Each wheel of a small robot has a gear motor that must sit in line with its axle without adjustment. This part joins motor to body. Distances are in mm from the motor's mounting face, towards the wheel.

- Motor: 42 diameter, pilot 25 × 2, four M4 threads 6 deep on a 35 circle.
- Body plate: faces at 18 and 20.4, with a reamed 25 hole, chamfered 0.4 on the motor's side.
- Beyond it, a 42 mm bearing housing with a 25 recess, 4 deep, must be centred on the same axis. Its bearing load, up to 575 N radially, comes back into the body plate.
- Four M4 screws run from the housing through everything into the motor.
- A coupling of 18 diameter turns inside. Its M5 set screws, at 13.5, are tightened from above with a hex key once all is mounted.
- Motor torque up to 6.8 N m. 160 a year.

Three things have to share one axis: the motor's pilot, the hole in the body plate and the housing's recess. A lathe gives that for nothing if the seat and the register are cut in one chucking, so the part is turned from 6061 bar.

It is 42 mm across, as the motor is, and 18 mm long between its faces. A 25 mm seat, 3 mm deep, takes the pilot. At the other end a 24.97 mm register, 5.5 mm long, passes through the 2.4 mm of plate and still enters the housing by 3.1 mm. The housing's 575 N bears on the plate over about 2 mm of length: 575 / (25 × 2) = 12 MPa.

The 20 mm bore leaves 1 mm round the coupling. Four 4.5 mm holes pass the screws. A 6 mm hole in the top, 13.5 mm from the motor's face, lets the key reach the set screws; it lies midway between two screw holes.

CAD program (build123d, mm):

```python
"""Motor plate. Clamped between gear motor and body plate; z = 0 takes the motor's 25 mm pilot and its four M4, z points to the wheel and y up."""

from build123d import *

PLATE = 3
INNER_X = 138
SPOT_FACE = 0.3
SEAT_CHAMFER = 0.4
GEARBOX_D = 42
PILOT_D = 25
MOTOR_PCD = 35
MOTOR_PLATE_D, MOTOR_PLATE_L, MOTOR_PLATE_BORE, PILOT_SEAT_L = GEARBOX_D, 18, 20, 3
MOTOR_X = INNER_X - PLATE / 2 + SPOT_FACE - MOTOR_PLATE_L
REGISTER_PLAY = 0.03
MOTOR_REGISTER_L = 5.5  # the register runs on through the body plate, and centres the bearing housing
COUPLING_X = MOTOR_X + 5.5
SET_SCREW_AT = 8
KEY_WAY = 6  # through the motor plate, for the set screws' key
M4_HOLE = 4.5
UP = (Align.CENTER, Align.CENTER, Align.MIN)
MOTOR_HOLES = [(spot.position.X, spot.position.Y) for spot in PolarLocations(MOTOR_PCD / 2, 4, 45)]


def outline(points, plane=Plane.XZ):
    """A sketch through points (u, v), or (u, v, radius) where the corner is round."""
    with BuildSketch() as sketch:
        Polygon(*[p[:2] for p in points], align=None)
        for u, v, radius in (p for p in points if len(p) == 3):
            fillet(sketch.vertices().sort_by_distance((u, v, 0))[0], radius)
    return plane * sketch.sketch


outer, seat, bore, register = MOTOR_PLATE_D / 2, PILOT_D / 2, MOTOR_PLATE_BORE / 2, (PILOT_D - REGISTER_PLAY) / 2
end, c = MOTOR_PLATE_L + MOTOR_REGISTER_L, SEAT_CHAMFER
with BuildPart() as plate:
    revolve(outline([(seat + c, 0), (outer - c, 0), (outer, c), (outer, MOTOR_PLATE_L), (register, MOTOR_PLATE_L), (register, end - c),
                     (register - c, end), (bore, end), (bore, PILOT_SEAT_L), (seat, PILOT_SEAT_L), (seat, c)]), Axis.Z)
    with Locations(*MOTOR_HOLES):
        Cylinder(M4_HOLE / 2, MOTOR_PLATE_L, align=UP, mode=Mode.SUBTRACT)
    with BuildSketch(Plane.XZ), Locations((0, COUPLING_X + SET_SCREW_AT - MOTOR_X)):
        Circle(KEY_WAY / 2)
    extrude(amount=-outer, mode=Mode.SUBTRACT)

result = plate.part
```
